The lift of a warehouse robot is driven by a toothed belt, and this part holds the drive to a frame wall. Measure from the wall's inner face and from the floor.
- The right-angle reducer sits with its output shaft down, 115 mm from the wall, and its mounting face is at height 126. It has a 40 mm pilot, 3 mm high, and four M5 threads on a 52 mm circle, at 45° to the wall.
- The belt pulley starts at height 116 and goes down from there.
- The belt pulls the shaft along the wall with up to 900 N.
- The wall has six level slots for M6 screws, at heights 173 and 207, in three columns 24 mm apart, the middle one in line with the shaft. The drive slides 5 mm each way in them to tension the belt.
- Neighbours stand 46 mm either side of the shaft.
- 300 a year.

One face has to be level for the reducer and one upright for the wall, so a single bend does it, in laser-cut S355.

The belt pulls sideways 112 mm out from the upright leg and twists it with 101 N m. In 6.35 mm plate, 72 mm wide, that gives 3 × 101,000 / (72 × 6.35²) = 104 MPa of shear. In 4.76 mm it would be 186, close to shear yield. The level leg lies under the reducer's face, from 119.65 to 126, and leaves 3.65 mm over the pulley for low screw heads.

The 72 mm width follows from the room: 92 mm between neighbours, less 10 of travel, leaves 5 mm at each end. A 40.3 mm hole takes the pilot, and four 5.5 mm holes the reducer's screws. The six M6 holes are tapped in the upright leg, so the screws go in from outside the wall and no nuts have to be held behind it. The bend has an inside radius of 15 mm.

The model, in CadQuery:

```python
"""Lift bracket. The reducer's axis is z; the foot stands against the front wall."""

import cadquery as cq

T_THIN = 1.52
T_SHEET = 3.04
T_STRAP = 4.76
T_WALL = 6.35
BEND_R = {T_THIN: 1.5, T_SHEET: 4, T_STRAP: 6, T_WALL: 15}  # inside radius for each gauge
CLEAR = {3: 3.4, 4: 4.5, 5: 5.5, 6: 6.6, 8: 9, 10: 11, 12: 13.5, 16: 17.5}
CROSS_IN = 320
KEY_14 = (5, 22, 2, 2.3)
PULLEY_TOP = 116
LIFT_DRIVE = (205, -235)
SMALL_ANGLE = dict(frame=60, pilot=40, bolts=52, screw=5, neck=25, shaft=14, key=KEY_14, collar=10, out=35, reach=60)  # the lift's right-angle reducer
LIFT_FACE = PULLEY_TOP + SMALL_ANGLE["collar"]
LIFT_BRACKET = (72, 36, 218)
LIFT_BOLTS = [(y, z) for y in (-24, 0, 24) for z in (173, 207)]

wall = CROSS_IN - LIFT_DRIVE[0]
bracket = (
    cq.Workplane("XZ")
    .polyline([
        (-LIFT_BRACKET[1], LIFT_FACE - T_WALL),
        (wall, LIFT_FACE - T_WALL),
        (wall, LIFT_BRACKET[2]),
        (wall - T_WALL, LIFT_BRACKET[2]),
        (wall - T_WALL, LIFT_FACE),
        (-LIFT_BRACKET[1], LIFT_FACE),
    ])
    .close()
    .extrude(LIFT_BRACKET[0] / 2, both=True)
)
bracket = (
    bracket
    .edges(cq.selectors.NearestToPointSelector((wall, 0, LIFT_FACE - T_WALL)))
    .fillet(BEND_R[T_WALL] + T_WALL)
    .edges(cq.selectors.NearestToPointSelector((wall - T_WALL, 0, LIFT_FACE)))
    .fillet(BEND_R[T_WALL])
)

foot = cq.Workplane("XY", origin=(0, 0, LIFT_FACE))
bracket = (
    bracket
    .copyWorkplane(foot)
    .pushPoints([(0, 0)])
    .hole(SMALL_ANGLE["pilot"] + 0.3)
    .copyWorkplane(foot)
    .polarArray(SMALL_ANGLE["bolts"] / 2, 45, 360, 4)
    .hole(CLEAR[5])
    .copyWorkplane(cq.Workplane("YZ", origin=(wall, 0, 0)))
    .pushPoints(LIFT_BOLTS)
    .hole(6, 2 * T_WALL)
)

result = bracket
```
